A small delivery robot lifts its rear wheels through a cross shaft with a pinion at each end. This piece carries the shaft's right-hand bearing.

1. Datum: the shaft's axis; y runs outward from the robot's middle plane.
2. Bearing 15 × 32 × 9 mm at y 108 to 117, entering from the outside. Its inner ring is pressed on the shaft; its outer ring slides.
3. The supporting flange is 8 mm thick and faces inward at y 149. It has two reamed 8 mm holes, 39 mm ahead of the axis and 21 mm above and below it, with M6 threads behind.
4. A 40 mm pinion turns on the axis at y 125 to 143. The chassis floor lies 40 mm below the axis.
5. The pinion loads this bearing with up to 1.8 kN, mostly vertically. The gear centres must hold under that load, and no force may pass into the floor.
6. 20 a year.

The bearing sits inboard of the pinion and the flange outboard, so the block has to reach past the gear. I make it an L: a 12 mm plate round the bearing and a leg 21 × 60 mm in section that runs forward of the pinion to the flange. The leg starts 28 mm from the axis, which leaves 8 mm to the pinion's tips.

The plate's thickness is the bearing's 9 mm plus a 3 mm shoulder with a 28 mm opening. Two 8 mm holes run the full 44 mm of the leg for shoulder bolts, which set the position as well as clamping.

The load bends the leg with 1.8 kN × 36.5 mm = 66 N·m, about 6 MPa across the bolt holes, and twists it with about 10 MPa of shear, so stiffness and true centres matter more than strength. Milling from a 6061-T6 block gives both without a casting pattern. The underside ends 30 mm below the axis, 10 mm clear of the floor.

The model, in CadQuery:

```python
"""Cross block. Z runs along the shaft's axis, outward from the robot's middle plane, and is the brief's y; here X is forward and Y up."""

import cadquery as cq

FRAME_T = 3
FRAME_Y = 160
WALL_Y = FRAME_Y - FRAME_T
LEAD = 0.5  # lead-in chamfer
B6002 = (15, 32, 9)
SEAT_FLANGE_Y = 149
CROSS_BEARING = 108
BLOCK_Y = (105, 117)
BLOCK_R, BLOCK_HALF, BLOCK_LEG, FITTED_BOLT = 22, 30, (28, 49), (8, 50)  # the leg is measured from the cross shaft; ISO 7379 shoulder
BLOCK_BOLTS = [(39, 21), (39, -21)]

front = BLOCK_LEG[1]
shoulder = BLOCK_LEG[0] - 6
half = [(-BLOCK_R, BLOCK_R - 3), (shoulder, BLOCK_HALF), (front, BLOCK_HALF)]
corners = [(x, -y) for x, y in half] + half[::-1]

block_outline = (
    cq.Sketch()
    .polygon(corners + corners[:1])
    .vertices(cq.selectors.BoxSelector((shoulder - 1, -BLOCK_HALF - 1, -1), (shoulder + 1, BLOCK_HALF + 1, 1)))
    .fillet(10)
    .reset()
    .vertices("<X")
    .fillet(17)
    .reset()
    .vertices(">X")
    .fillet(4)
    .reset()
)
leg_outline = cq.Sketch().rect(BLOCK_LEG[1] - BLOCK_LEG[0], 2 * BLOCK_HALF).vertices().fillet(4).reset()

block = (
    cq.Workplane("XY", origin=(0, 0, BLOCK_Y[0]))
    .placeSketch(block_outline)
    .extrude(BLOCK_Y[1] - BLOCK_Y[0])
)
leg = (
    cq.Workplane("XY", origin=(sum(BLOCK_LEG) / 2, 0, BLOCK_Y[0]))
    .placeSketch(leg_outline)
    .extrude(SEAT_FLANGE_Y - BLOCK_Y[0])
)

bore_r, seat_r = (B6002[1] - 4) / 2, B6002[1] / 2
bore = (
    cq.Workplane("XZ")
    .polyline(
        [
            (0, BLOCK_Y[0]),
            (bore_r, BLOCK_Y[0]),
            (bore_r, CROSS_BEARING),
            (seat_r, CROSS_BEARING),
            (seat_r, BLOCK_Y[1] - LEAD),
            (seat_r + LEAD, BLOCK_Y[1]),
            (0, BLOCK_Y[1]),
        ]
    )
    .close()
    .revolve(360, (0, 0, 0), (0, 1, 0))
)
bolts = cq.Workplane("XY").pushPoints(BLOCK_BOLTS).circle(FITTED_BOLT[0] / 2).extrude(WALL_Y)

result = block.union(leg).cut(bore).cut(bolts)
```
